Three identical motor units drive a robot arm's turret and shoulder. I need their shaft. Distances run along it from the point where it crosses the driven gear's axis.

- Bevel pinion, 16 teeth, module 1.5, bore 8 mm: back face at 36 mm, set screw at 31 mm
- Bearing 6201 (12 x 32 x 10): 54.5 to 64.5 mm
- Motor rotor, bore 16 mm: 110 to 121 mm, pressed on
- Bearing 608 (8 x 22 x 7): 127 to 134 mm
- Brake disc, bore 6 mm with a flat 2.5 mm from the axis: 136 to 144 mm; it must float endwise

The motor peaks at 1.15 N m, and the brake holds 0.6 N m. The pinion pushes sideways with about 120 N, 20 mm from the crossing point. The bearings' housing is closed and dry. 150 a year.

Sizes fall toward both ends, so I put the thickest part, 18 mm, between the front bearing and the rotor. Pinion and 6201 then go on from the front, and rotor, 608 and brake disc from the rear. Each bears on its own shoulder, except the floating disc.

The shaft is turned from 42CrMo4 and blackened. The rotor seat is 16.02 mm for the press fit. The pinion end is 7.98 mm with a flat 3.5 mm from the axis, which gives the set screw a face to bear on. The brake end is 5.96 mm, and its flat stands 0.03 mm below the disc's, so the disc slides.

The pinion overhangs, so the step at 36 mm is the place to check. 120 N at 16 mm gives 1.9 N m, or about 40 N/mm² in 8 mm. Torsion adds 14. On the brake's thin end 0.6 N m makes about 19 N/mm².

The model, in CadQuery:

```python
"""Motor shaft."""

import cadquery as cq

STATOR_AT = 110
END_PLATE_AT = 127
BRAKE_AT = 136
BRAKE_FLAT = 2.5
SHAFT_FLAT = 3.5


def step(diameter, z0, z1):
    """One cylindrical step of the shaft, from z0 to z1."""
    return cq.Workplane("XY", origin=(0, 0, z0)).circle(diameter / 2).extrude(z1 - z0)


def flat(x, z0, z1):
    """The cutter for a flat at x, from z0 to z1."""
    return cq.Workplane("XY", origin=(x, 0, z0)).box(6 - x, 10, z1 - z0, centered=(False, True, False))


result = (
    step(7.98, 17, 36).edges("<Z").chamfer(0.4)
    .union(step(12, 36, 64.5).edges("<Z").chamfer(0.5))
    .union(step(18, 64.5, STATOR_AT).edges("<Z").chamfer(1))
    .union(step(16.02, STATOR_AT, STATOR_AT + 12).edges(">Z").chamfer(0.4))
    .union(step(11, STATOR_AT + 12, END_PLATE_AT))
    .union(step(8, END_PLATE_AT, BRAKE_AT - 1).edges(">Z").chamfer(0.3))
    .union(step(5.96, BRAKE_AT - 1, BRAKE_AT + 9).edges(">Z").chamfer(0.4))
    .cut(flat(SHAFT_FLAT, 17, 36))  # flat for the pinion's set screw
    .cut(flat(BRAKE_FLAT - 0.03, BRAKE_AT - 1, BRAKE_AT + 9))  # the brake's disc floats on this flat
)
```
